Three posts hold the finger frame of a robot hand to its clear polycarbonate back. At the top of each post, this piece takes the pull of the post's screw, and it stays in view as a bright detail.

Heights are from the floor of its pocket in the clear back:
- pocket: 6.7 mm across, open at the top
- below the floor: a 4.5 mm hole, 5.5 mm deep, and then the post's end
- screw: M3, coming up from below, its tip 0.5 mm under the floor
- pull: up to 100 N downward when a fingertip is pressed
- height above the floor: at most 6 mm
- no screw end may show from above

Nine pieces a year.

The screw pulls downward, so I give the piece a head that bears on the pocket floor. A 6.5 mm head round a 4.5 mm hole leaves 17 mm² of bearing, and 100 N press the polycarbonate there with 6 MPa.

I turn it from brass bar, which cuts cleanly at this size, and chrome the part in view. The stem is 4.4 mm across and 5 mm long. It is bonded in and ends short of the hole's lower end, so the post bears on the clear back and not on the insert.

The M3 thread starts at the stem's end and runs 5.5 mm deep. The screw fills 4.5 mm of it. Its drilling stops 2.5 mm below the top, so the head stays closed. The head is 4.5 mm high with a 1.5 mm bevel.

The part in CadQuery (millimetres):

```python
"""Cap insert. It is bonded into the hand's clear back, and its head takes the pull of a post's screw.

X points up in the hand, from the pocket's floor at x = 0.
"""

import cadquery as cq

LEAD = 0.3  # lead-in chamfer
SLIP = 0.1  # play of a seat that is pushed or cemented in
INSERT_D = 4.5
CAP_D, CAP_H, CAP_BEVEL, CAP_STEM, CAP_TAP = 6.5, 4.5, 1.5, 5, 5.5  # the inserts over the posts
PITCH = {2: 0.4, 2.5: 0.45, 3: 0.5, 4: 0.7}


def cut_holes(piece, bores):
    """Sinks the holes into the part that is being built. A tapped hole is drilled three pitches deeper than its thread."""
    for x, d, depth in bores:
        start = cq.Workplane("YZ", origin=(x, 0, 0))
        thread = start.circle(d / 2).extrude(depth)
        drill = start.circle((d - PITCH[d]) / 2).extrude(depth + 3 * PITCH[d])
        piece = piece.cut(thread).cut(drill)
    return piece


def half_section(points):
    """The sketch of a turned piece from its (x, radius) corners."""
    return cq.Workplane("XY").polyline(points).close()


def stem(d, length):
    """A stem that slips into a hole of that size, and stands back from its shoulder at x = 0."""
    r = (d - SLIP) / 2
    return [(-length, r - 0.2), (LEAD - length, r), (0, r)]


CAP_INSERT = [*stem(INSERT_D, CAP_STEM), (0, CAP_D / 2), (CAP_H - CAP_BEVEL, CAP_D / 2), (CAP_H, CAP_D / 2 - CAP_BEVEL)]
CAP_THREAD = (-CAP_STEM, 3, CAP_TAP)  # start, diameter, depth

piece = half_section([(-CAP_STEM, 0), *CAP_INSERT, (CAP_H, 0)]).revolve(360, (0, 0, 0), (1, 0, 0))
result = cut_holes(piece, [CAP_THREAD])
```
